The fixed pedestal of a palletizing arm carries the turning upper part and passes its cables; 300 a year are needed, for dusty shops at 0 to 45 °C. Measured from the floor and the vertical turning axis, it takes four M16 anchors on a 270 mm square and, 226 mm up, a reducer output 160 mm across, held by nine M10 screws from below on a 120 mm circle, in threes 22° apart about 0, 120 and 240° from straight ahead, with a 6 mm locating pin 60 mm behind the axis and a grease port 14 mm ahead and 66 mm left of it; the reducer's turning case, 182 mm across, begins at 231 mm, a turntable skirt, 250 mm across, at 247 mm, a stop lug sweeps radii 128 to 158 mm down to 206 mm, and two fork brackets sweep everything beyond a radius of 169 mm down to 176 mm. Behind the axis it holds a 188 x 146 mm connector plate at 215 mm, and at 147 mm a stop pin with a 40 mm sleeve, a 25 mm shank and M24 x 1.5 end, seated 168 mm up and loaded with 8.3 kN, while the arm's tilting moment reaches 2.5 kN m.

The pedestal must be hollow for cables, stiff, and open below and behind. A cored ductile-iron sand casting gives that in one piece, milled from above, below and the rear.

The column tapers from 252 to 232 mm across, with 12 mm walls, and stays about 10 mm inside the lug's sweep. A 21 mm deck carries the reducer; its screw heads seat underneath, reached through the open bottom.

The foot is 342 mm square and 20 mm thick. Tilting about its edge, two anchors 306 mm away share 2.5 kN m, so each pulls about 4.1 kN. Six 14 mm ribs tie foot to column.

The connector box is 200 mm wide and 170 mm high, so the lug passes 36 mm above it, and the fork brackets, which set its height, 6 mm. The stop pin stands in its roof, in a 54 mm boss with a 16 mm rib running across the box on both sides.

CAD program (FreeCAD, mm):

```python
"""Base."""

import math

import FreeCAD as App
import Part
from FreeCAD import Vector

DRAFT, STOCK = 1.5, 3  # of the castings
LEAD = 0.5
PITCH = {3: 0.5, 4: 0.7, 5: 0.8, 6: 1, 8: 1.25, 10: 1.5, 12: 1.75, 16: 2}
CLEARANCE = {3: 3.4, 4: 4.5, 5: 5.5, 6: 6.6, 8: 9, 10: 11, 16: 18}
SINK = {3: 6.5, 4: 8, 5: 10, 6: 11, 8: 14, 10: 18}
DRILL_POINT, IN_JIG = 118, 0.5  # the drill press reams that close to the drill's point
SIDES = {"+X": (1, 0, 0), "-X": (-1, 0, 0), "+Y": (0, 1, 0), "-Y": (0, -1, 0), "+Z": (0, 0, 1), "-Z": (0, 0, -1)}
UP = Vector(0, 0, 1)


def polar(radius, angle, centre=(0, 0)):
    return (centre[0] + radius * math.cos(math.radians(angle)), centre[1] + radius * math.sin(math.radians(angle)))


def ring(radius, count, first=0, centre=(0, 0)):
    return tuple(polar(radius, first + k * 360 / count, centre) for k in range(count))


def groups(radius, count, step, middles):
    """Groups of holes on one circle, count in each."""
    return tuple(polar(radius, m + (k - (count - 1) / 2) * step) for m in middles for k in range(count))


def grid(x, y, centre=(0, 0)):
    return tuple((centre[0] + i * x / 2, centre[1] + j * y / 2) for i, j in ((1, 1), (-1, 1), (-1, -1), (1, -1)))


def shifted(points, by):
    return tuple((x + by[0], y + by[1]) for x, y in points)


class Holes:
    """Like holes, cut from one side of a piece. kind: drill, tap, ream, sink (counterbore), seat (bored to a fit) or recess.
    level: the coordinate of their mouths; at: their other two coordinates; over: metal above the mouth that goes too."""

    def __init__(self, kind, side, level, at, d, depth, over=0, fine=0, spare=1.5):
        self.kind, self.side, self.level, self.at = kind, side, level, at
        self.d, self.depth, self.over, self.fine = d, depth, over, fine
        self.spare = spare  # drilled beyond a reamer

    @property
    def pitch(self):
        return self.fine or PITCH[self.d]

    @property
    def pilot(self):
        """Diameter and depth of the drilled hole."""
        if self.kind == "tap":
            return round(self.d - self.pitch + 0.01, 1), self.depth + 2.5 * self.pitch
        return (self.d - (0.2 if self.d < 13 else 0.25), self.depth + self.spare) if self.kind == "ream" else (self.d, self.depth)

    def places(self):
        """A place in each hole, with Z pointing out of it."""
        axis = "XYZ".index(self.side[1])
        turn = App.Rotation(UP, Vector(*SIDES[self.side]))
        return [App.Placement(Vector(*p[:axis], self.level, *p[axis:]), turn) for p in self.at]


def turned(*profile):
    """A solid of revolution about Z through (radius, z)."""
    points = [Vector(r, 0, z) for r, z in profile]
    return Part.Face(Part.makePolygon(points + points[:1])).revolve(Vector(0, 0, 0), UP, 360)


def cut(piece, *sets):
    """Cuts sets of holes into the piece."""
    for h in sets:
        r, top = h.d / 2, h.over + 0.1
        wall = [(r + LEAD, top), (r + LEAD, 0), (r, -LEAD)] if h.kind in ("seat", "ream") else [(r, top)]
        wall.append((r, -h.depth))
        if h.kind in ("drill", "tap", "ream"):
            core, deep = h.pilot[0] / 2, h.pilot[1]
            wall += [(core, -h.depth), (core, -deep)] * (h.kind != "drill") + [(0, -deep - core / math.tan(math.radians(DRILL_POINT / 2)))]
        else:
            wall.append((0, -h.depth))
        tool = turned((0, top), *wall)
        piece = piece.cut([tool.transformed(place.toMatrix()) for place in h.places()])
    return piece


def panel(x0, x1, y0, y1, r, z=0):
    """The outline of a rectangle with round corners."""
    corners = ((x1 - r, y0 + r, 270), (x1 - r, y1 - r, 0), (x0 + r, y1 - r, 90), (x0 + r, y0 + r, 180))
    arcs = [Part.makeCircle(r, Vector(x, y, z), UP, a, a + 90) for x, y, a in corners]
    edges = []
    for arc, following in zip(arcs, arcs[1:] + arcs[:1]):
        edges += [arc, Part.makeLine(arc.Vertexes[-1].Point, following.Vertexes[0].Point)]
    return Part.Wire(edges)


def round_off(shape, radius, level):
    """Rounds the edges of the flat face at that level."""
    return shape.makeFillet(radius, [e for e in shape.Edges if abs(e.CenterOfMass.z - level) < 0.001])


def drafted(x0, x1, y0, y1, r, parting, end, edge=0, angle=DRAFT):
    """A panel, lying in the parting, drawn to end with draft; edge: the radius round its end."""
    d = abs(end - parting) * math.tan(math.radians(angle))
    wires = [panel(x0, x1, y0, y1, r, parting), panel(x0 + d, x1 - d, y0 + d, y1 - d, r - d, end)]
    solid = Part.makeLoft(wires, True, True)
    return round_off(solid, edge, end) if edge else solid


def boss(at, radius, parting, low):
    """A round boss with draft, hanging from the parting."""
    lean = math.tan(math.radians(DRAFT))
    return Part.makeCone(radius - (parting - low) * lean, radius, parting - low, Vector(*at, low))


def window(size, x, deep):
    """A block with round corners, in the place of the hatch, from x inwards."""
    wide, high, r = size
    block = Part.Face(panel(-wide / 2, wide / 2, -high / 2, high / 2, r)).extrude(Vector(0, 0, deep))
    place = App.Placement(Vector(x, 0, HATCH_MID), App.Rotation(Vector(1, 1, 1), 120))
    return block.transformed(place.toMatrix())


def blend(form, shapes, radius, above=-math.inf):
    """Joins shapes to the form, with a fillet in the seam. above: a parting, in which edges stay sharp."""
    joined = form.multiFuse(shapes).removeSplitter()
    old = Part.makeCompound([e for s in [form, *shapes] for e in s.Edges])
    seam = []
    for e in joined.Edges:
        middle = Part.Vertex(e.valueAt((e.FirstParameter + e.LastParameter) / 2))
        if e.BoundBox.ZMax > above + 0.1 and middle.distToShape(old)[0] > 0.01:
            seam.append(e)
    return joined.makeFillet(radius, seam)


THIRDS = (0, 120, 240)
# hollow cycloidal reducer RV-50C, 32.54:1, 490 N m
J1_SPIGOT, J1_OUTPUT = 182, 160
J1_OUTPUT_BOLTS, J1_DOWEL = groups(60, 3, 22, THIRDS), (-60, 0)
J1_GREASE = ((14, 66),)  # a grease way through the output, where its middle can't serve
OUTPUT_PILOT = 3
DOWEL = 6
CORD = 2
DOWEL_SHANK = 9
MIDDLE_POINT = ((0, 0),)
GROOVE_DEEP = 0.75 * CORD
FINE = 1.5
GREASE_WAY = 6
PORT_RING = 8
ZERO_PIN = 6


def port_ring_seat(side, level, at):
    return Holes("sink", side, level, at, PORT_RING + 2 * CORD, GROOVE_DEEP)


STOP_SHANK = (25, 28)
STOP_FOOT = (24, 46)
STOP_SLEEVE = 40
STOP_BOSS, STOP_BOSS_LONG = 27, STOP_FOOT[1] + 1


def stop_face(at, level):
    return Holes("sink", "+Z", level + STOCK, (at,), STOP_SLEEVE + 4, STOCK)


def stop_holes(at, level):
    """The guide, and the thread under it."""
    guide = Holes("ream", "+Z", level, (at,), STOP_SHANK[0], STOP_SHANK[1] + 1, spare=1)
    return guide, Holes("tap", "+Z", level - guide.depth, (at,), STOP_FOOT[0], STOP_BOSS_LONG - guide.depth + 2 * FINE + 1, fine=FINE)


BASE, FOOT, BASE_CORNER, ANCHORS = 342, 20, 34, 270
COLUMN_FOOT, COLUMN_TOP, BASE_HIGH, BASE_WALL = 126, 116, 245, 12
DECK, J1_FACE = 205, 226
BOX_BACK, BOX_WIDE, BOX_HIGH, BOX_WALL, HATCH_WALL = -215, 200, 170, 10, 14
HATCH, HATCH_MID = (148, 104, 12), 91
REBATE = (162, 120, 18)
REBATE_DEEP = 2
EARTH_BOSS, EARTH_AT = (-172, -150, 18, 58), (26, 52)  # from, to, width and height; its screw
RIBS, RIB, RIB_HIGH, RIB_REACH, RIB_TOE = (26, 64, 116), 14, 125, 182, 6
J1_STOP_AT, J1_STOP_SEAT = (-147, 0), 168  # outside the turntable's skirt, so that the pin lifts out, and inside the sweep of the fork brackets
J1_STOP_RIB = (16, 136)  # across the box, under its roof: thickness and lower edge
CABLE_WAY, J1_INLET_HIGH, J1_ZERO_HIGH = 84, 215, 236
ANCHOR = 16
ANCHOR_SEATS = Holes("sink", "+Z", FOOT, grid(ANCHORS, ANCHORS), 34, 2, over=1)
ANCHOR_HOLES = Holes("drill", "-Z", 0, grid(ANCHORS, ANCHORS), CLEARANCE[ANCHOR], FOOT + 1)  # for the M16 bolts of the floor or the pallet
FLOOR_DOWELS = Holes("ream", "-Z", 0, ((156, 100), (156, -100)), 12, FOOT + 1)  # they bring the robot back to its place
JACK_THREADS = Holes("tap", "+Z", FOOT, grid(200, 312), 8, FOOT + STOCK + 3)  # for levelling screws
BASE_WELL = Holes("recess", "+Z", BASE_HIGH, MIDDLE_POINT, J1_SPIGOT + 8, BASE_HIGH - J1_FACE - OUTPUT_PILOT)
BASE_PILOT = Holes("seat", "+Z", J1_FACE + OUTPUT_PILOT, MIDDLE_POINT, J1_OUTPUT, OUTPUT_PILOT)
WELL_DRAINS = Holes("drill", "+Z", BASE_PILOT.level, ring(86, 4, 45), CLEARANCE[6], BASE_PILOT.level - DECK + 1)  # they are tooling holes too
BASE_BOLTS = Holes("drill", "+Z", J1_FACE, J1_OUTPUT_BOLTS, CLEARANCE[10], J1_FACE - DECK + 1)
BASE_BOLT_SEATS = Holes("sink", "-Z", DECK, J1_OUTPUT_BOLTS, SINK[10], 2)
BASE_DOWEL = Holes("ream", "+Z", J1_FACE, (J1_DOWEL,), DOWEL, DOWEL_SHANK)
J1_STOP_FACE, J1_STOP_HOLES = stop_face(J1_STOP_AT, J1_STOP_SEAT), stop_holes(J1_STOP_AT, J1_STOP_SEAT)
J1_INLET = Holes("tap", "+Y", COLUMN_TOP, ((J1_GREASE[0][0], J1_INLET_HIGH),), 10, 12, over=2, fine=1)
J1_INLET_WAY = Holes("drill", "+Y", COLUMN_TOP, J1_INLET.at, GREASE_WAY + 2, COLUMN_TOP - J1_GREASE[0][1] + 4)
J1_PORT, J1_PORT_SEAT = Holes("drill", "+Z", J1_FACE, J1_GREASE, GREASE_WAY, J1_FACE - J1_INLET_HIGH), port_ring_seat("+Z", J1_FACE, J1_GREASE)
BASE_ZERO = Holes("ream", "+X", COLUMN_TOP + 0.5, ((0, J1_ZERO_HIGH),), ZERO_PIN, 10, spare=IN_JIG)
EARTH_FACE = Holes("sink", "-X", EARTH_BOSS[0], (EARTH_AT,), 20, 3)
EARTH_THREAD = Holes("tap", "-X", EARTH_FACE.level + EARTH_FACE.depth, (EARTH_AT,), 6, 11)
HATCH_BOLTS = (*grid(172, 130), (86, 0), (-86, 0), (0, 65), (0, -65))
HATCH_THREADS = Holes("tap", "-X", BOX_BACK, shifted(HATCH_BOLTS, (0, HATCH_MID)), 5, 9)


def base_room():
    """What the core keeps free: the column, the connector box and the way up to the reducer."""
    slope = (COLUMN_FOOT - COLUMN_TOP) / BASE_HIGH
    inner = COLUMN_FOOT - BASE_WALL
    room = round_off(turned((0, -STOCK), (inner, -STOCK), (inner - slope * DECK, DECK), (0, DECK)), 14, DECK)
    room = room.fuse(drafted(BOX_BACK + HATCH_WALL, -40, BOX_WALL - BOX_WIDE / 2, BOX_WIDE / 2 - BOX_WALL, 6, FOOT, BOX_HIGH - BOX_WALL, 4))
    room = room.fuse(window(HATCH, BOX_BACK - STOCK, HATCH_WALL + STOCK + 10))
    x0, x1, wide, high = EARTH_BOSS
    room = room.cut(drafted(x0, x1, EARTH_AT[0] - wide / 2, EARTH_AT[0] + wide / 2, 3, FOOT, high))
    room = room.cut(boss(J1_STOP_AT, STOP_BOSS, BOX_HIGH, J1_STOP_SEAT - STOP_BOSS_LONG))
    thick, low = J1_STOP_RIB
    x, y = J1_STOP_AT
    room = room.cut(drafted(x - thick / 2, x + thick / 2, y - BOX_WIDE / 2, y + BOX_WIDE / 2, 5, BOX_HIGH, low, 3))
    well = BASE_WELL.d / 2 - STOCK
    way_up = turned((0, DECK), (CABLE_WAY / 2, DECK), (CABLE_WAY / 2, J1_FACE + 2 * STOCK), (well, J1_FACE + 2 * STOCK), (well, BASE_HIGH + STOCK), (0, BASE_HIGH + STOCK))
    return room.fuse(way_up).removeSplitter()


def base_form():
    """The outside of the casting."""
    rib = drafted(60, RIB_REACH - RIB_TOE, -RIB / 2, RIB / 2, 3, FOOT - 4, RIB_HIGH - RIB_TOE, angle=1)
    slant = [(RIB_REACH, FOOT), (COLUMN_TOP + RIB_TOE, RIB_HIGH), (RIB_REACH, RIB_HIGH), (RIB_REACH, FOOT)]
    rib = rib.cut(Part.Face(Part.makePolygon([Vector(x, -RIB, z) for x, z in slant])).extrude(Vector(0, 2 * RIB, 0)))
    form = drafted(-BASE / 2, BASE / 2, -BASE / 2, BASE / 2, BASE_CORNER, 0, FOOT, 3)
    form = blend(form, [Part.makeCone(COLUMN_FOOT, COLUMN_TOP, BASE_HIGH)], 8, above=0)
    form = blend(form, [rib.rotated(Vector(0, 0, 0), UP, way * angle) for angle in RIBS for way in (1, -1)], 3)
    form = blend(form, [drafted(BOX_BACK - 30, 0, -BOX_WIDE / 2, BOX_WIDE / 2, 12, 0, BOX_HIGH, 6)], 5, above=0)
    return form.cut(Part.makeBox(100, BASE, BASE_HIGH, Vector(BOX_BACK - 100, -BASE / 2, -10)))


base = base_form().cut(base_room())
base = cut(base, ANCHOR_SEATS, ANCHOR_HOLES, JACK_THREADS, WELL_DRAINS, BASE_WELL, BASE_PILOT, BASE_BOLTS, BASE_BOLT_SEATS, BASE_DOWEL, J1_STOP_FACE, *J1_STOP_HOLES)
base = cut(base, FLOOR_DOWELS, J1_INLET, J1_INLET_WAY, J1_PORT, J1_PORT_SEAT, BASE_ZERO)
base = base.cut(window(REBATE, BOX_BACK, REBATE_DEEP))
base = cut(base, HATCH_THREADS, EARTH_FACE, EARTH_THREAD)

result = base
Part.show(result)
```
